- The wall panel above a 650 mm wide service door in a generator's canopy. It also lets in cooling air: at least 0.035 m² clear.
- Datum: x from the left edge seen from outside, y inward from the wall's face, z from the top of the door opening.
- Left, a neighbouring panel at x = 0; right, a steel tube 20 mm wide at x = 650. Both are 60 mm deep and are welded to this part.
- A bolt inside that tube, at y = 42, z = 30, is tightened with a 13 mm socket pushed through this part.
- Roof: M8 bolts pass up through the top at z = 202, at x = 50 and 510, y = 42.
- An inner rain screen, 560 mm wide, is welded to the back of the face at z = 162, centred on x = 325.
- Outdoors, painted. 200 a year.

Both neighbours are 60 mm deep, so the panel becomes a tray of that depth: 2 mm DC01, laser cut, folded on all four edges, 650 x 202 mm. The folds make it a stiff lintel over the door and give flat faces for the welds and the roof.

The air comes through 68 square holes of 24 mm, in 4 rows of 17 at 32 mm pitch. That is 68 x 576 = 39,200 mm², or 0.039 m². The field ends at z = 156, below the line where the rain screen is welded, so that weld lies on plain sheet.

The top flange has 9 mm holes for the two M8 roof bolts. A 20 mm hole in the right flange at z = 30 passes the socket; the left flange has the same hole. Powder coating follows once the door bay is welded, so that the seams are covered too.

The model, in build123d:

```python
"""Short header. Here z is measured from the ground: the top of the door opening lies at z = 1842."""

from build123d import *

SHEET = 2
CLEAR = {3: 3.4, 4: 4.5, 5: 5.5, 6: 6.6, 8: 9, 10: 11, 12: 13.5, 16: 17.5, 20: 22}
UP = (0, 0, 1)
AFT = (1, 0, 0)
FAR = (0, 1, 0)
SKID_TOP = 440
WALL = 60
BOLT_LINE = 42
WALL_TOP = 2044
MID = (SKID_TOP + WALL_TOP) / 2
FRONT_DOOR_X = 1260
DOOR_W = 740
SHORT_DOOR_W = 650
DOOR_H = 1200
JAMB, POST_W = 20, 180
SPANNER_HOLE = 20
POST_X = FRONT_DOOR_X + DOOR_W + JAMB + POST_W / 2
REAR_DOOR_X = POST_X + POST_W / 2 + JAMB
DOOR_Z1 = MID + DOOR_H / 2
WALL_BOLT_X = (160, 600, 850, 1180, 1400, 1860, 2360, 2820, 3030, 3350, 3650, 3900)  # into skid and roof
POST_SEAM_Z = (MID - 630, MID + 630)
GRILLE_HOLE, GRILLE_PITCH = 24, 32
HEADER_GRILLE, HEADER_GRILLE_Z = (17, 4), 1934
CUT = Mode.SUBTRACT


def outline(*corners):
    """A polygon; a third number rounds that corner."""
    with BuildSketch() as sketch:
        turn = sum(a[0] * b[1] - a[1] * b[0] for a, b in zip(corners, corners[1:] + corners[:1]))
        Polygon(*[c[:2] for c in corners][::1 if turn > 0 else -1], align=None)
        for radius in sorted({c[2] for c in corners if len(c) > 2}):
            spots = [Vector(c[:2]) for c in corners if c[2:] == (radius,)]
            fillet([v for v in sketch.vertices() if any((Vector(v) - s).length < 1e-4 for s in spots)], radius)
    return sketch.sketch


def rounds(centres, diameter, bore=0):
    with BuildSketch() as sketch:
        with Locations(*centres):
            Circle(diameter / 2)
            if bore:
                Circle(bore / 2, mode=CUT)
    return sketch.sketch


def oblong(u0, u1, v0, v1, radius=0, rim=0):
    """A rectangle with round corners; with a rim, a frame of that width."""
    with BuildSketch() as sketch:
        with Locations(((u0 + u1) / 2, (v0 + v1) / 2)):
            for inset, mode in ((0, Mode.ADD), (rim, CUT))[:2 if rim else 1]:
                size = abs(u1 - u0) - 2 * inset, abs(v1 - v0) - 2 * inset
                if radius > inset:
                    RectangleRounded(*size, radius - inset, mode=mode)
                else:
                    Rectangle(*size, mode=mode)
    return sketch.sketch


def centred(centre, size, radius=0, rim=0):
    (u, v), (wide, high) = centre, size
    return oblong(u - wide / 2, u + wide / 2, v - high / 2, v + high / 2, radius, rim)


def bent(points, thickness, radius=None):
    """The section of a folded strip, whose metal lies to the left of the line through the points."""
    radius, spots = radius or thickness, [Vector(p) for p in points]
    ways = [(b - a).normalized() for a, b in zip(spots, spots[1:])]
    lefts = [Vector(-w.Y, w.X) for w in ways]
    one, other = [], []
    for spot, a, b in zip(spots, lefts[:1] + lefts, lefts + lefts[-1:]):
        back, turn = spot + (a + b) * (thickness / (1 + a.dot(b))), a.cross(b).Z
        radii = ((), ()) if abs(turn) < 1e-9 else ((radius + thickness,), (radius,))[::1 if turn > 0 else -1]
        one.append((spot.X, spot.Y, *radii[0]))
        other.append((back.X, back.Y, *radii[1]))
    return outline(*one, *other[::-1])


def prism(axis, sketch, start, end, mode=Mode.ADD):
    plane, way = {"X": (Plane.YZ.offset(start), AFT), "Y": (Plane.XZ.offset(-start), FAR), "Z": (Plane.XY.offset(start), UP)}[axis]
    return extrude(plane * sketch, amount=end - start, dir=way, mode=mode)


def holes(axis, centres, diameter, start, end):
    prism(axis, rounds(centres, diameter), start, end, CUT)


def fold(axis, points, start, end, thickness=SHEET, radius=None):
    prism(axis, bent(points, thickness, radius), start, end)


def tray(x0, x1, z0, z1, depth, lip=0):
    """A sheet at y = 0 with four edges folded toward +y, and return lips on the upright ones if wanted."""
    zone, ends = 2 * SHEET, slice(None) if lip else slice(1, -1)
    fold("Z", [(x0 + lip, depth), (x0, depth), (x0, 0), (x1, 0), (x1, depth), (x1 - lip, depth)][ends], z0 + zone, z1 - zone)
    fold("X", [(depth, z1), (0, z1), (0, z0), (depth, z0)], x0 + zone, x1 - zone)


def grilles(axis, face, *fields, hole=GRILLE_HOLE, pitch=GRILLE_PITCH, thickness=SHEET):
    """Fields (centre, (columns, rows)) of square holes in a sheet: one punched row, repeated."""
    columns = fields[0][1][0]
    with BuildSketch(mode=Mode.PRIVATE) as row:
        Rectangle(columns * pitch, pitch)
        with GridLocations(pitch, pitch, columns, 1):
            Rectangle(hole, hole, mode=CUT)
    for centre, (_, rows) in fields:
        prism(axis, centred(centre, (columns * pitch, rows * pitch)), face, face + thickness, CUT)
    prism(axis, Sketch([Pos(u, v + (k - (rows - 1) / 2) * pitch) * row.face() for (u, v), (_, rows) in fields for k in range(rows)]), face,
          face + thickness)


def bolts_between(left, right):
    """The skid and roof bolts on a stretch of wall, measured from its left edge."""
    return [abs(x - left) for x in WALL_BOLT_X if min(left, right) < x < max(left, right)]


def flange_holes(along, *levels):
    for z in levels:
        holes("Z", [(x, BOLT_LINE) for x in along], CLEAR[8], z - SHEET, z + SHEET)


def seam_holes(heights, *edges, d=CLEAR[8]):
    for x in edges:
        holes("X", [(BOLT_LINE, z) for z in heights], d, x - SHEET, x + SHEET)


def header(left, right):
    tray(0, abs(right - left), DOOR_Z1, WALL_TOP, WALL)
    flange_holes(bolts_between(left, right), WALL_TOP)
    seam_holes(POST_SEAM_Z[1:], 0, abs(right - left), d=SPANNER_HOLE)
    grilles("Y", 0, ((abs(right - left) / 2, HEADER_GRILLE_Z), HEADER_GRILLE))


with BuildPart() as part:
    header(REAR_DOOR_X + SHORT_DOOR_W, REAR_DOOR_X)

result = part.part
```
